- Closes the front of a servo motor, carries its fixed bearing and bolts it to the machine. Datum: mounting face, z positive into the motor.
- Machine: 80 mm square flange, pilot 70 h7 projecting 3 mm, four 6.6 mm holes on a 90 mm circle.
- Bearing 20 × 47 × 14 mm at z 5 to 19. A 47 mm oil seal, 5 mm wide, lies in front, with a 1.75 mm retaining ring between them.
- Housing: end face at z 8, bore 74 M7. Four M3 tie screws at (35.5, 21.5) mm and its quarter turns reach z 3.5. A 2 mm dowel sits at (15.5, −36.9).
- Resin begins at z 16; a 56 mm recess in it reaches z 21.2, its corner bevelled 2.5 mm. A 26 mm shaft shoulder turns behind the bearing.
- Bearing load 554 N radial and 236 N axial; motor torque 8.4 N m.
- IP67, near 94 °C. 60,000 a year.

Pilot and bearing must share an axis, so one piece carries both. It is die-cast in A380, which repays its die at 60,000 a year. The mounting face, pilot and bore are then turned in one chucking.

Seal and bearing have the same outside diameter, so one 47 mm bore takes both from the front. A shoulder at z 19 stops the bearing, and a 49.5 mm groove takes the retaining ring for thrust the other way.

Eight pockets between ribs take the bulk out of the section between bearing boss and spigot and leave a 4.5 mm floor behind the pilot. The boss ends at z 20.5 with a bevel, 0.7 mm short of the resin.

The 73.96 mm spigot centres the housing. Its 71.7 mm groove squeezes a 1.5 mm O-ring by 23%. The M3 holes are threaded 5.5 mm deep, so the screws engage over 4.5 mm.

CAD program (CadQuery, mm):

```python
"""Front shield."""

from math import cos, radians, sin, tan
import cadquery as cq

FLANGE, FLANGE_T, FLANGE_R = 80, 8, 8
PILOT_D, PILOT_H = 70, 3
BOLT_CIRCLE, BOLT_HOLE = 90, 6.6
BORE_D = 74
TIE_X = 35.5
TIE_Y = 21.5
TIE_ANGLES = (0, 90, 180, 270)
DOWEL_AT = (15.5, -36.9)
DOWEL_D = 2
DOWEL_IN = 4.5
CAST_STOCK, CAST_DRAFT = 0.6, 2
SPIGOT_D, SPIGOT_H, SPIGOT_IN = BORE_D - 0.04, 5, 33.4
GROOVE_D = 71.7
GROOVE_W = 2.1
GROOVE_OFF = 1.4
DIAGONALS = (45, 135, 225, 315)
FRONT_BEARING, FRONT_BEARING_Z = (20, 47, 14), 5  # 6204, fixed
BORE_GROOVE_D = 49.5
BORE_GROOVE_W = 1.85
FRONT_SEAT_Z = FRONT_BEARING_Z + FRONT_BEARING[2]
FRONT_BOSS_END, FRONT_BOSS_BEVEL = FRONT_SEAT_Z + 1.5, 2.5  # keeps off the coil ends
SEAL_CHAMFER = 1.2
TIE_TAP = (3, 2.5, 5.5, 6.4)


def polar(r, angle):
    return r * cos(radians(angle)), r * sin(radians(angle))


def turned(point, angle):
    c, s = polar(1, angle)
    return point[0] * c - point[1] * s, point[0] * s + point[1] * c


def lean(height, angle):
    return height * tan(radians(angle))


def half_section(*points):
    """Half section of a round body: (radius, z), or (radius, z, fillet)."""
    outline = cq.Sketch().polygon([p[:2] for p in (*points, points[0])])
    for p in points:
        if len(p) > 2:
            corner = cq.selectors.NearestToPointSelector((p[0], p[1], 0))
            outline = outline.reset().vertices(corner).fillet(p[2])
    return cq.Workplane("XZ").placeSketch(outline.reset())


def blind_hole(thread, drill, thread_depth, depth):
    """A tapped or reamed hole with its drill point, running down from z = 0."""
    return half_section((0, 0), (thread / 2, 0), (thread / 2, -thread_depth), (drill / 2, -thread_depth),
                        (drill / 2, -depth), (0, -depth - lean(drill / 2, 20))).revolve()


TIES = [turned((TIE_X, TIE_Y), a) for a in TIE_ANGLES]
BOLTS = [polar(BOLT_CIRCLE / 2, a) for a in DIAGONALS]
DOWEL_HOLE = (DOWEL_D, DOWEL_D - 0.1, DOWEL_IN, DOWEL_IN + 0.6)


def spigot_cut(seat, way):
    """What the lathe takes off a shield's seat and spigot, with the O-ring's groove."""
    r, root, z = SPIGOT_D / 2, GROOVE_D / 2, lambda h: seat + way * h
    return half_section((FLANGE, z(0)), (r, z(0)), (r, z(GROOVE_OFF)), (root, z(GROOVE_OFF)), (root, z(GROOVE_OFF + GROOVE_W)),
                        (r, z(GROOVE_OFF + GROOVE_W)), (r, z(SPIGOT_H - 0.5)), (r - 1, z(SPIGOT_H + 0.5)),
                        (FLANGE, z(SPIGOT_H + 0.5))).revolve()


def front_casting():
    stock, bore, boss_end, rib_top = CAST_STOCK, FRONT_BEARING[1] / 2, FRONT_BOSS_END, FLANGE_T + 2
    flange = cq.Sketch().rect(FLANGE, FLANGE).vertices().fillet(FLANGE_R).reset()
    casting = (
        cq.Workplane("XY")
        .workplane(offset=-stock)
        .placeSketch(flange)
        .extrude(FLANGE_T + 2 * stock, taper=CAST_DRAFT)
    )
    # Pilot, spigot and bearing boss
    casting = casting.union(
        half_section((0, -PILOT_H), (PILOT_D / 2 + 0.4, -PILOT_H), (PILOT_D / 2 + stock, -stock, 0.8), (PILOT_D / 2 + 2, -stock),
                     (BORE_D / 2 + 1.8, FLANGE_T + stock), (BORE_D / 2 + stock, FLANGE_T + stock, 0.8),
                     (BORE_D / 2 + 0.35, FLANGE_T + SPIGOT_H), (SPIGOT_IN + 0.2, FLANGE_T + SPIGOT_H), (SPIGOT_IN, rib_top, 0.8),
                     (27.3, rib_top, 0.8), (27, boss_end - FRONT_BOSS_BEVEL, 1), (27 - FRONT_BOSS_BEVEL, boss_end, 1),
                     (0, boss_end)).revolve()
    )
    casting = casting.cut(
        half_section((0, -PILOT_H), (bore - 0.3, -PILOT_H), (bore - 0.8, FRONT_SEAT_Z - 0.5, 0.8), (bore - 3, FRONT_SEAT_Z - 0.5),
                     (bore - 3.25, boss_end), (0, boss_end)).revolve()
    )
    # Eight pockets between ribs
    pocket_outlines = (
        cq.Sketch()
        .circle(SPIGOT_IN - 0.9)
        .circle(28.2, mode="s")
        .parray(30, 0, 360, 8)
        .rect(10, 2.4, mode="s")
        .reset()
        .vertices()
        .fillet(1.6)
        .reset()
    )
    pockets = (
        cq.Workplane("XY")
        .workplane(offset=rib_top)
        .placeSketch(pocket_outlines)
        .extrude(1.5 - rib_top, taper=3.3)
        .faces("<Z")
        .edges()
        .fillet(0.9)
    )
    casting = casting.cut(pockets)
    # Cored bolt holes
    for x, y in BOLTS:
        casting = casting.cut(cq.Solid.makeCone(2.55, 3.05, FLANGE_T + 2 * stock, cq.Vector(x, y, -stock)))
    return casting


pilot, bore, groove = PILOT_D / 2, FRONT_BEARING[1] / 2, BORE_GROOVE_D / 2
shield = front_casting()
# Mounting face and pilot
shield = shield.cut(
    half_section((FLANGE, 0), (pilot, 0), (pilot, 0.5 - PILOT_H), (pilot - 1, -0.5 - PILOT_H), (FLANGE, -0.5 - PILOT_H)).revolve()
)
# One bore takes the bearing, its retaining ring and the oil seal
ring_z = FRONT_BEARING_Z - BORE_GROOVE_W
shield = shield.cut(
    half_section((0, -PILOT_H), (bore + SEAL_CHAMFER, -PILOT_H), (bore, SEAL_CHAMFER - PILOT_H), (bore, ring_z), (groove, ring_z),
                 (groove, FRONT_BEARING_Z), (bore, FRONT_BEARING_Z), (bore, FRONT_SEAT_Z, 0.2), (0, FRONT_SEAT_Z)).revolve()
)
shield = shield.cut(spigot_cut(FLANGE_T, 1))
shield = (
    shield.copyWorkplane(cq.Workplane(cq.Plane((0, 0, 0), (1, 0, 0), (0, 0, -1))))
    .pushPoints(BOLTS)
    .cskHole(BOLT_HOLE, BOLT_HOLE + 0.4, 90)
)
for x, y in TIES:
    shield = shield.cut(blind_hole(*TIE_TAP).translate((x, y, FLANGE_T)))
shield = shield.cut(blind_hole(*DOWEL_HOLE).translate((*DOWEL_AT, FLANGE_T)))

result = shield
```
